Each lift cylinder of our walking robot rocks on two short pins, one from each side; with four such cylinders we need eight pins a year.

Measured from the cylinder's axis, an aluminium plate 6 mm thick has its inner face at 17 mm. The cylinder's plastic head begins at 16 mm. It has a blind hole 4.75 mm in diameter, whose floor is at 6.8 mm. The pin has to stand firm in the plate while the head rocks on it through about 6°.

The load is 135 N across the pin, reversing at every step. The plate's end has a radius of 6 mm round the pin's axis, and you may choose the hole in it. Outside the plate there is room for a head 12 mm across and 6 mm high.

The cylinder is hung in place first, so the pins go in from outside. Students must be able to take them out again with a hand tool.

A screwed pin goes in from outside and comes out with one key. The plate gets an M6 thread. The plain end is 4.7 mm thick, so that it passes through that thread and still fits the head's hole.

Under its head the pin is 16 mm long. It ends 7 mm from the cylinder's axis, 0.2 mm short of the hole's floor, and 9 mm of it lies in the plastic. With the load in the middle of that length, 5.5 mm from the plate, the bending stress is 135 × 5.5/10.2 = 73 MPa. Stainless 303 bears that, turns well and gives the plastic a clean journal.

The thread stops 1.5 mm short of the head, so the head seats squarely on the plate. So short a neck stretches too little to hold the pin tight under a reversing load, so the thread goes in with medium threadlocker, which the key can still break loose. It is put on the pin's thread alone, so that the head still rocks freely on the plain end, and afresh each time the pin goes back. The head is 9 mm across and 5 mm high, enough for a 4 mm hexagon socket 3 mm deep.

CAD program (build123d, mm):

```python
"""Trunnion pin."""

import math
from collections import namedtuple
from build123d import *

Z = Vector(0, 0, 1)
THREAD_PITCH = {2: 0.4, 3: 0.5, 4: 0.7, 5: 0.8, 6: 1.0}
DRILL_POINT = 118
REAM_STOCK, REAM_ROOM = 0.2, 0.6  # on the diameter; under the reamer's end
LEAD = 0.4  # lead-in of seats and spigots
PLATE = 6
TRUNNION_D = 4.7
TRUNNION_L = 16
TRUNNION_THREAD = 6  # goes in with medium threadlocker, kept off the plain end
TRUNNION_HEAD_D, TRUNNION_HEAD_H, TRUNNION_KEY, TRUNNION_SOCKET = 9, 5, 4, 3
Bore = namedtuple("Bore", "kind d depth at along lead")


def holes(kind, d, depth, along, *places, lead=0.0):
    """Like holes. kind: drill, flat (a flat bottom), bore (a fitted seat with a shoulder), ream, tap, or sink (a lead-in alone).
    depth is that of the full diameter or thread."""
    return [Bore(kind, d, depth, Vector(spot), along, lead) for spot in places]


def pilot(bore):
    """Diameter and depth of the drill that goes first."""
    if bore.kind == "tap":
        return bore.d - THREAD_PITCH[bore.d], bore.depth + 2 * THREAD_PITCH[bore.d]
    if bore.kind == "ream":
        return round(bore.d - REAM_STOCK, 1), bore.depth + REAM_ROOM
    return bore.d, bore.depth


def drill(bores):
    """Cuts holes into the piece that is being built, each with its lead-in and its drill's point."""
    for bore in bores:
        (core, deep), r = pilot(bore), bore.d / 2
        point = 0 if bore.kind in ("flat", "bore", "sink") else core / 2 / math.tan(math.radians(DRILL_POINT / 2))
        corners = [(0, -0.2), (r + bore.lead, -0.2), (r + bore.lead, 0), (r, bore.lead), (r, bore.depth), (core / 2, bore.depth), (core / 2, deep),
                   (0, deep + point)]
        outline = Wire.make_polygon([(x, 0, z) for x, z in dict.fromkeys(corners)])
        add(Plane(bore.at, z_dir=bore.along) * Solid.revolve(Face(outline), 360, Axis.Z), mode=Mode.SUBTRACT)


def half_section(*corners, rounded=()):
    """Half of a turned piece's section, from corners (radius, z); rounded: (corner, radius) pairs."""
    with BuildSketch(Plane.XZ) as section:
        Polygon(*corners, align=None)
        for corner, radius in rounded:
            fillet(section.vertices().sort_by_distance(corner)[0], radius)
    return section.sketch


def trunnion_section():
    """The head seats at z = 0, the thread lies in the bulkhead, and the plain end in the lift cylinder's head."""
    r, stud, head, pitch = TRUNNION_D / 2, TRUNNION_THREAD / 2, TRUNNION_HEAD_D / 2, THREAD_PITCH[TRUNNION_THREAD]
    return half_section((0, -TRUNNION_L), (r - LEAD, -TRUNNION_L), (r, LEAD - TRUNNION_L), (r, -PLATE), (stud, stud - r - PLATE), (stud, -1.5 * pitch),
                        (r, -1.5 * pitch), (r, 0), (head, 0), (head, TRUNNION_HEAD_H - LEAD), (head - LEAD, TRUNNION_HEAD_H), (0, TRUNNION_HEAD_H))


TRUNNION_HOLES = holes("flat", TRUNNION_KEY, TRUNNION_SOCKET + 0.5, -Z, (0, 0, TRUNNION_HEAD_H))


def hex_socket(across, top, depth):
    add(Solid.extrude(Face(Wire.make_polygon([Vector(across / math.sqrt(3), 0, top).rotate(Axis.Z, 60 * k) for k in range(6)])), Z * -depth),
        mode=Mode.SUBTRACT)


with BuildPart() as part:
    revolve(trunnion_section(), Axis.Z)
    drill(TRUNNION_HOLES)
    hex_socket(TRUNNION_KEY, TRUNNION_HEAD_H, TRUNNION_SOCKET)

result = part.part
```
